Above a robot's deck a lidar looks out through a slot, and this red part frames the slot's top and rear. Heights count from the deck's surface, and plan positions from the robot's middle, rear positive.

The lidar is 103 mm across, centred 48 mm ahead, with its top at 68. Columns 20 mm across stand at (±68, 61), with cables beside them at (±50, 61). A plate at height 98 has screw holes at (±48, −112) and (±74, 24). A white cover 177 mm wide, round in front and ending 78 mm behind, meets this part at 88. Its wall is 3 mm thick, but a recess inside its lower rim, 6 mm high, leaves only the outer 1.4 mm. It has a moulding mark in the middle of its rear edge. Foam 1.5 mm thick lies on the deck, to be squeezed to 1 mm.

The part carries only itself, in sun and rain. 120 a year, unpainted.

Unpainted red in sunlight calls for ASA coloured through, and a moulding gives the finish directly. Walls are 3 mm and lean 1° both ways from the joint at height 88, so the part leaves its mould and still lines up with the cover.

The band's underside is at 72, 4 mm above the lidar. Behind, two hollow legs, 50 × 34 mm, come down round the columns and cables to the foam. The middle between them stays open for the lidar's view.

A tongue 5.6 mm high stands inside the cover's recess with 0.2 mm of play, so rain has to climb to get in. The rear shoulder has a relief 12 mm wide and 0.8 deep for the cover's moulding mark. This part's own gate is on a pad inside the left foot, out of sight.

Four posts rise 23 mm from the floor to the plate, with tapered holes for 3.5 mm tapping screws. Inside corners have a 1.5 mm radius.

CAD program (CadQuery, mm):

```python
"""Slot trim, the foot of the robot's neck. Z counts from the ground, so the deck's surface is at 548."""

import math
import cadquery as cq

WALL = 3
DECK_Z = 548
NECK_W, NECK_FRONT_Y, NECK_BACK_Y = 177, -62, 78
MOULD_DRAFT = 1  # the neck's walls lean
SLOT_TOP, BAND_TOP, NECK_EDGE_R = 620, 636, 15
LAP_H, LAP_IN, LAP_PLAY = 6, 1.4, 0.2  # the neck cover laps over a tongue on the red band
NECK_LEG_W, NECK_LEG_Y = 50, 44
INSIDE_R = WALL / 2  # in the mouldings' inside corners
TRIM_GATE, TRIM_GATE_PAD_D = (81, 51.5), 9  # the trim is gated on a pad inside its left foot, clear of the foam
COVER_GATE_RELIEF = (12, 0.8)  # the cover is gated in the middle of its rear rim, and the trim's shoulder clears the vestige
FOAM_GAP = 1
NECK_PLATE_Z = 646
TRIM_POSTS = [(-48, -112), (48, -112), (-74, 24), (74, 24)]
UP = (0, 0, 1)
DOWN = (0, 0, -1)


def tan(degrees):
    return math.tan(math.radians(degrees))


def on_z(points, z):
    return [(x, y, z) for x, y in points]


def cones(spots, way, d0, d1, length):
    solids = [cq.Solid.makeCone(d0 / 2, d1 / 2, length, cq.Vector(*spot), cq.Vector(*way)) for spot in spots]
    return cq.Workplane(obj=cq.Compound.makeCompound(solids))


def is_corner(part, edge):
    """Whether the two faces meet at an angle there, and not in a blend."""
    middle = edge.positionAt(0.5)
    first, second = (face.normalAt(middle) for face in part.Faces() if any(edge.isSame(e) for e in face.Edges()))
    return math.degrees(first.getAngle(second)) > 5


def neck_plan(inset, z):
    """The neck in plan: a round front and a square back."""
    r, back = NECK_W / 2 - inset, NECK_BACK_Y - inset
    corner = max(NECK_EDGE_R + 2 - inset, 4)
    return (
        cq.Workplane("XY", origin=(0, 0, z))
        .moveTo(-r, NECK_FRONT_Y)
        .threePointArc((0, NECK_FRONT_Y - r), (r, NECK_FRONT_Y))
        .lineTo(r, back - corner)
        .tangentArcPoint((r - corner, back), relative=False)
        .lineTo(corner - r, back)
        .tangentArcPoint((-r, back - corner), relative=False)
        .close()
        .val()
    )


def neck_taper(inset, bottom, top, draft=MOULD_DRAFT):
    """The neck's wall, drafted both ways from the top of the red band."""
    return cq.Solid.makeLoft([neck_plan(inset + (BAND_TOP - z) * tan(draft), z) for z in (bottom, top)], True)


def trim_form(inset, top):
    """The red band over the lidar, on its two legs."""
    foot, lean, gap = DECK_Z + FOAM_GAP - inset, (SLOT_TOP - DECK_Z + 10) * tan(MOULD_DRAFT), NECK_W / 2 - NECK_LEG_W + inset
    slot = (
        cq.Workplane("YZ", origin=(-NECK_W, 0, 0))
        .polyline([(-200, DECK_Z - 10), (NECK_LEG_Y + inset + lean, DECK_Z - 10), (NECK_LEG_Y + inset, SLOT_TOP + inset), (-200, SLOT_TOP + inset)])
        .close()
        .extrude(2 * NECK_W)
        .edges("|X").edges(">Z").edges(">Y")
        .fillet(7 + inset)
    )
    window = (
        cq.Workplane("XZ", origin=(0, NECK_BACK_Y + 5, 0))
        .polyline([(-gap - lean, DECK_Z - 10), (gap + lean, DECK_Z - 10), (gap, SLOT_TOP + inset - 1), (-gap, SLOT_TOP + inset - 1)])
        .close()
        .extrude(60)
        .edges("|Y").edges(">Z")
        .fillet(7 + inset)
    )
    return cq.Workplane(obj=neck_taper(inset, foot, top)).cut(slot).cut(window)


floor = SLOT_TOP + WALL
room = trim_form(WALL, BAND_TOP + LAP_H)
room = (
    room.edges()
    .filter(lambda e: DECK_Z < e.Center().z < BAND_TOP - 1 and is_corner(room.val(), e))
    .fillet(INSIDE_R)
)
gate_relief = (
    cq.Workplane(cq.Plane((0, NECK_BACK_Y, BAND_TOP), (1, 0, 0), DOWN))
    .rect(COVER_GATE_RELIEF[0], 2 * (LAP_IN + LAP_PLAY))
    .extrude(COVER_GATE_RELIEF[1], taper=5)
)
trim = (
    trim_form(0, BAND_TOP)
    .union(cq.Workplane(obj=neck_taper(LAP_IN + LAP_PLAY, BAND_TOP, BAND_TOP + LAP_H - 0.4, -MOULD_DRAFT)))
    .cut(room)
    .cut(gate_relief)
    .union(cones([(*TRIM_GATE, DECK_Z + FOAM_GAP)], UP, TRIM_GATE_PAD_D, TRIM_GATE_PAD_D - 0.2, WALL))
    .union(cones(on_z(TRIM_POSTS, floor), UP, 8.6, 8, NECK_PLATE_Z - floor))
    .cut(cones(on_z(TRIM_POSTS, NECK_PLATE_Z), DOWN, 2.9, 2.5, NECK_PLATE_Z - floor))
)

result = trim
```
